This is the last gear before the drive wheel of a floor robot, and it turns the wheel's axle. Heights are from the inner face of the gear case's wall, where the axle leaves its bush: the axle's knurled end is 4.6 mm across and stops at 12.1 mm, its last 0.6 mm tapered, and the cover's inside lies at 12.5 mm. An acetal pinion of 11 teeth, module 0.8, 20° and profile shift +0.3 drives it at a centre distance of 19.6 mm, with the mesh between 7.5 and 12.1 mm. On the pinion's axis, a larger wheel of 14.8 mm radius turns between 3.6 and 7.1 mm. Peak torque is 0.4 N·m and rated speed 87 rpm, in grease. Two per robot make 200,000 a year.

The centre distance fixes 38 teeth: 2 × 19.6 / 0.8 − 11. A shift of −0.3 matches the pinion. Peak tooth force is 0.4 N·m / 15.2 mm = 26 N over a 4.6 mm face, which moulded PA6 carries; it is tough under shock and runs well against acetal.

The neighbouring wheel comes within 19.6 − 14.8 = 4.8 mm of the axle. The hub is therefore only 8 mm across where it passes, which leaves about 0.7 mm.

The hub reaches down to 0.2 mm from the case wall, so it also limits the axle's end play. Its bore is 4.52 mm for the 4.6 mm knurled end and 7.5 mm long, flush with the axle's tip. Less its own 0.3 mm lead-in and the 0.6 mm taper of the tip, it grips over 6.6 mm. Below that the bore is relieved.

A 2 mm web joins hub and rim. A solid disc would cool unevenly and pull the teeth out of round.

The part in CadQuery (millimetres):

```python
"""Wheel gear. z = 0 is the outer face of the case's 2 mm wall, so z is 2 mm more than the height from its inner face."""

import math
import cadquery as cq

THIN = 2.0
DRAFT = 1.0
STAGES = [(0.5, 12, 50), (0.6, 12, 48), (0.8, 11, 38)]
SHIFT = 0.3
BACKLASH = 0.2
LEVELS = [(2.4, 5.2), (5.6, 9.1), (9.5, 14.1)]
AXLE_END_D = 4.6


def polar(radius, angle):
    return radius * math.cos(math.radians(angle)), radius * math.sin(math.radians(angle))


def narrowing(length, draft):
    return length * math.tan(math.radians(draft))


def teeth(module, count, shift, start, end):
    """Involute teeth of 20 degrees, the first on +x."""
    angle, pitch = math.radians(20), module * count / 2
    base, tip, root = pitch * math.cos(angle), pitch + module * (0.9 + shift), pitch - module * (1.2 - shift)

    def involute(a):
        return math.tan(a) - a

    def half(r):
        thickness = (math.pi / 2 + 2 * shift * math.tan(angle) - BACKLASH / 2) / count
        return math.degrees(thickness + involute(angle) - involute(math.acos(base / max(r, base))))

    outline = cq.Workplane("XY", origin=(0, 0, start))
    for k in range(count):
        middle = 360 * k / count
        up, down = [[polar(r, middle + s * half(r)) for r in (base, (base + tip) / 2, tip)] for s in (-1, 1)]
        outline = outline.lineTo(*up[0]) if k else outline.moveTo(*up[0])
        outline = (
            outline.threePointArc(up[1], up[2])
            .lineTo(*down[2])
            .threePointArc(down[1], down[0])
            .lineTo(*polar(root, middle + half(base)))
            .lineTo(*polar(root, middle + 360 / count - half(base)))
        )
    return outline.close().extrude(end - start)


def turned(points):
    """Solid of revolution about z from (radius, z) points."""
    return cq.Workplane("XZ").polyline(points).close().revolve(360, (0, 0), (0, 1))


(module, _, wheel), (low, high) = STAGES[2], LEVELS[2]
tip, seat, floor = THIN + 0.2, high - 7.5, low + THIN

# Recess between the rim and the hub
rim_r, hub_r = module * (wheel - 7) / 2, 8.4 / 2
slope = narrowing(high - floor, 5)
recess = turned([(hub_r, high), (rim_r, high), (rim_r - slope, floor), (hub_r + slope, floor)])

# Boss: true to size at the tip, thicker at the root
root = low + 0.5
boss = turned([(0, tip), (4, tip), (4 + narrowing(root - tip, DRAFT), root), (0, root)])

# Bore with a wider, drafted mouth and a lead-in chamfer
bore_r, mouth_r, lead_in = (AXLE_END_D - 0.08) / 2, (AXLE_END_D + 0.85) / 2, 0.3
bore = turned(
    [
        (0, tip),
        (mouth_r, tip),
        (mouth_r - narrowing(seat - tip, 2), seat),
        (bore_r + lead_in, seat),
        (bore_r, seat + lead_in),
        (bore_r, high),
        (0, high),
    ]
)

result = teeth(module, wheel, -SHIFT, low, high).cut(recess).union(boss).cut(bore)
```
